Four to a bed, 2400 a year, these hinge members join a lifting mattress platform to its two links and its gas spring. With the long link's pin as datum, lengths toward the head and heights upward with the bed shut, the short link's pin is at (153, -3) mm and the spring's at (-160, 11); all three have 8 mm tails to be fixed in the part. It bolts against the side of the platform's 25 mm tube, whose top, with the deck on it, is at height 61, into M8 nuts at (-105, 48.5) and (70, 48.5), and the fitter needs 2 mm of adjustment each way lengthwise. A 20 mm cross tube meets that side between 155 and 175, its underside at 41. The spring pushes with 750 N square to the platform when open and with 900 N at 29 degrees to it when shut, and a link may carry 2.4 kN.

All the forces lie nearly in one plane, so a flat plate laser cut from 5 mm S355 does the job, powder coated with its holes masked. Each pin sits in a lobe of about 15 round its 8.2 hole. A link's 2.4 kN bears on 8 x 5 of steel, 60 MPa.

The bolt holes are slots, 9 high and 4 longer than wide, which gives the 2 mm each way. The spring's arm is weakest at the slot beside it, where the plate runs from height 14 to 59 and the slot takes 9 of that. There the open spring gives 750 x 55 / 1159 = 36 MPa. The short link's arm is loaded harder. It has the same section at its own slot, and partway through the lift the link's 2.4 kN acts on that with a lever of up to 91: 2400 x 91 / 1159 = 188 MPa, just over half of the steel's yield of 355.

The top edge stops 2 under the deck. At the head end the outline slopes down to the short link's lobe, and so passes below the cross tube; a square corner would run into it. Between the lobes the lower edge rises to 14 above the datum. All outside corners are rounded, since hands reach past them into the storage.

The part in OpenSCAD (millimetres):

```openscad
// Top plate. Its origin is the long link's pivot.

$fn = 96;

RAIL_TOP = 380;
M8_CLEAR = 9;
FRAME = 25;
FRAME_Z = RAIL_TOP - FRAME / 2;
ADJUST = 4;
SHORT_TOP = [788, 316];
LONG_TOP = [635, 319];
SPRING_TOP = [475, 330];
PLATE_BOLTS = [[530, FRAME_Z], [705, FRAME_Z]];
HINGE_T = 5;
LOBE = 15;
WAIST_Z = 333;
TAIL_HOLE = 8.2;
CORNER_R = 12;

top = RAIL_TOP - 2;
corners = [
    [SPRING_TOP.x + LOBE, top],
    [SPRING_TOP.x - LOBE, SPRING_TOP.y + 12],
    [SPRING_TOP.x - LOBE, SPRING_TOP.y - LOBE],
    [SPRING_TOP.x + 12, SPRING_TOP.y - LOBE],
    [SPRING_TOP.x + 55, WAIST_Z],
    [LONG_TOP.x - 55, WAIST_Z],
    [LONG_TOP.x - 12, LONG_TOP.y - LOBE],
    [LONG_TOP.x + 12, LONG_TOP.y - LOBE],
    [LONG_TOP.x + 55, WAIST_Z],
    [SHORT_TOP.x - 50, WAIST_Z],
    [SHORT_TOP.x - 10, SHORT_TOP.y - LOBE],
    [SHORT_TOP.x + LOBE, SHORT_TOP.y - LOBE],
    [SHORT_TOP.x + LOBE, SHORT_TOP.y + 12],
    [SHORT_TOP.x - 30, top],
];

// Rounds the outer corners, then the inner ones.
module round_corners(r) {
    offset(r = -r) offset(delta = r)
        offset(r = r) offset(delta = -r)
            children();
}

module slot(length, d) {
    hull()
        for (side = [-1, 1])
            translate([side * (length - d) / 2, 0])
                circle(d = d);
}

module plate() {
    linear_extrude(height = HINGE_T, center = true)
        translate(-LONG_TOP)
            difference() {
                round_corners(CORNER_R)
                    polygon(corners);

                for (p = PLATE_BOLTS)
                    translate(p)
                        slot(ADJUST + M8_CLEAR, M8_CLEAR);

                for (p = [SHORT_TOP, LONG_TOP, SPRING_TOP])
                    translate(p)
                        circle(d = TAIL_HOLE);
            }
}

plate();
```
